- Carries up to eight battery blocks of 21 kg in and out of a cabinet on two slides.
- Datum: middle of the underside; x across, y to the front, in mm.
- Blocks of 260 x 169 stand at x = ±144, y = ±92 and ±276. A guide 25 wide lies between the columns, and spacers 12 wide between the rows.
- Slide members 44 high touch the sides at x = ±277.4, centred 42 up, each with M6 screws at y = -184, 0 and 184.
- A connector with flanges 52 high sits on the rear, centred 42 up, on M6 studs at x = ±70.
- Clamping screws, M6, pull up with about 400 N at x = ±144, y = ±184. Lighter M6 screws hold spacers at x = ±144, y = 0.
- Cross ribs under each row take its weight to the sides.
- A handle bar is joined to the front.
- Dry room; 5,000 a year.

The slides fix the outer width at 554.8 mm. Inside 1.5 mm walls, less the guide, each column gets 263 mm for a 260 mm block. A length of 727 mm leaves 172 mm for each 169 mm row after three spacers. Blocks drop in with 3 mm of play each way.

The walls are 70 mm high. The slide members reach 64 mm and the connector's flanges 68 mm, so both bear on flat sheet over their whole height.

The cross ribs carry the weight, so the floor only spans between them and 1.5 mm galvanised sheet will do. Laser cutting and four bends make the tray. Its corners are left open with relief and need no welding.

Self-clinching nuts take the slide screws. Those for the clamping screws are pressed in from below, so that the pull seats them against the floor. Two 6 mm holes take the connector's studs, which are self-clinching too and are pressed in from inside.

The part in FreeCAD (millimetres):

```python
"""Tray. The origin is 36.5 behind the middle of the underside."""

import math

import FreeCAD as App
import Part
from FreeCAD import Vector

X, Y, Z = Vector(1, 0, 0), Vector(0, 1, 0), Vector(0, 0, 1)
BOTH = (-1, 1)
CLINCH_HOLE = {4: 5.4, 5: 6.4, 6: 8.7}
RELIEF = 0.5  # from a bend to the end of the flange next to it
WIDTH = 700
DEPTH = 830
SKIN = 1.5
DOOR_DEPTH = 21
DOOR_GAP = 4
BODY_X, BODY_Y = WIDTH / 2, (DEPTH - DOOR_DEPTH - DOOR_GAP) / 2
RETURN_PLAY = 1  # between the frame and each return of a side panel
FRAME_X = BODY_X - SKIN
FRAME_Y = BODY_Y - SKIN - RETURN_PLAY
UPRIGHT = 50
OPENING_X = FRAME_X - UPRIGHT
BLOCK_L = 260
BLOCK_W = 169
ROW_GAP, COLUMN_GAP = 15, 28  # fingers reach the inner grips between the columns
COLUMN_X, ROW_PITCH = (BLOCK_L + COLUMN_GAP) / 2, BLOCK_W + ROW_GAP
SLIDE_D = 19.1
SLIDE_RISE = 42
SLIDE_RAIL_T = 2
SLIDE_X = OPENING_X - SLIDE_RAIL_T
TRAY_X, TRAY_WALL, TRAY_T = SLIDE_X - SLIDE_D, 70, 1.5
SPACER_W = 12
TRAY_L = 4 * ROW_PITCH - SPACER_W + 2 * TRAY_T
TRAY_REAR, BAY_Y = FRAME_Y - TRAY_L, FRAME_Y - TRAY_L / 2
ROW_Y = [BAY_Y + ROW_PITCH * (k - 1.5) for k in range(4)]
GAP_Y = [y + ROW_PITCH / 2 for y in ROW_Y[:-1]]
EAR_HOLE_X = 70


def holes(mouths, way, d, depth):
    """Cylinders to cut, from each mouth along way."""
    return [Part.makeCylinder(d / 2, depth, Vector(*mouth), way) for mouth in mouths]


def folded(low, high, wall, t):
    """The section in x, y of a sheet bent up square at low and high, inside radius t."""
    r = 2 * t  # outside radius
    c = math.sqrt(0.5)

    def line(x0, y0, x1, y1):
        return Part.LineSegment(Vector(x0, y0, 0), Vector(x1, y1, 0)).toShape()

    def bend(x, side, radius):
        """A quarter circle about (x, r), from the wall on that side to the floor."""
        return Part.Arc(
            Vector(x + side * radius, r, 0),
            Vector(x + side * radius * c, r - radius * c, 0),
            Vector(x, r - radius, 0),
        ).toShape()

    edges = [
        line(low, wall, low, r),
        bend(low + r, -1, r),
        line(low + r, 0, high - r, 0),
        bend(high - r, 1, r),
        line(high, r, high, wall),
        line(high, wall, high - t, wall),
        line(high - t, wall, high - t, r),
        bend(high - r, 1, t),
        line(high - r, t, low + r, t),
        bend(low + r, -1, t),
        line(low + t, r, low + t, wall),
        line(low + t, wall, low, wall),
    ]
    return Part.Face(Part.Wire(edges))


def pan(across, along, wall, t):
    """A sheet on z = 0 with four flanges and relieved corners, from its extents in x and in y."""
    inset = 2 * t + RELIEF
    (x0, x1), (y0, y1) = [(low + inset, high - inset) for low, high in (across, along)]
    section_xz = folded(*across, wall, t)
    section_xz.Placement = App.Placement(Vector(0, y0, 0), App.Rotation(X, 90))
    section_yz = folded(*along, wall, t)
    section_yz.Placement = App.Placement(Vector(x0, 0, 0), App.Rotation(Vector(1, 1, 1), 120))
    sides = section_xz.extrude(Y * (y1 - y0))
    ends = section_yz.extrude(X * (x1 - x0))
    return sides.fuse(ends).removeSplitter()


tray = pan((-TRAY_X, TRAY_X), (TRAY_REAR, FRAME_Y), TRAY_WALL, TRAY_T)
cutters = holes([(-TRAY_X, y, SLIDE_RISE) for y in GAP_Y], X, CLINCH_HOLE[6], 2 * TRAY_X)
cutters += holes([(s * COLUMN_X, y, 0) for s in BOTH for y in GAP_Y], Z, CLINCH_HOLE[6], TRAY_T)
cutters += holes([(s * EAR_HOLE_X, TRAY_REAR, SLIDE_RISE) for s in BOTH], Y, 6, TRAY_T)

result = tray.cut(cutters)
Part.show(result)
```
